- A generator stands on two wheels and two feet. This piece is what touches the ground under each foot.
- It must grip smooth concrete while the engine shakes the set, and leave no scratches.
- Above it is the foot's flat steel sole, 46 x 40 mm over two rounded edges and 2.5 mm thick, level and 22 mm above the ground. The sole has one 6.6 mm hole in its middle.
- Nothing hard may reach the ground, even when the piece is worn by several millimetres.
- Load: up to 500 N, pressing down.
- Outdoors, wet, all year.
- Yearly need: 100,000, two for each set.

Grip and quiet call for rubber. I choose natural rubber, compression moulded, as a block that covers the whole sole and fills the 22 mm beneath it. Plain natural rubber cracks outdoors from ozone and sunlight, so the compound must be black and contain antiozonant and wax.

The single hole suggests one M6 bolt from below. Its head must stay off the floor, so the block has a 20 mm well, 15 mm deep, which leaves 7 mm of rubber between the sole and an 18 mm washer. With a 1.6 mm washer and a 4 mm head, the steel ends 9.4 mm above the ground, and that much can wear away first.

The ground face is about 45 x 39 mm less the well, some 1,450 mm². Under 500 N the pressure is 0.34 MPa, which is light for rubber.

The sides taper by 1 degree and the well by 2, so the block strips from its mould. The upright corners are rounded to 3 mm.

The part in CadQuery (millimetres):

```python
"""Foot pad, drawn upside down: Z = 0 lies against the sole, and Z = 22 is the ground face."""

import cadquery as cq

CLEAR = {4: 4.5, 5: 5.5, 6: 6.6, 8: 9, 10: 11}
FOOT_W = 46
FOOT_D = 40
PAD_H = 22

PAD_WEB = 7

outline = cq.Sketch().rect(FOOT_W, FOOT_D).vertices().fillet(3).reset()
pad = cq.Workplane("XY").placeSketch(outline).extrude(PAD_H, taper=1)

pocket = (
    cq.Workplane("XY")
    .workplane(offset=PAD_H)
    .circle(20 / 2)
    .extrude(PAD_WEB - PAD_H, taper=2)
)
screw_hole = (
    cq.Workplane("XY")
    .workplane(offset=PAD_WEB)
    .circle(CLEAR[6] / 2)
    .extrude(-PAD_WEB, taper=1)
)

result = pad.cut(pocket).cut(screw_hole)
```
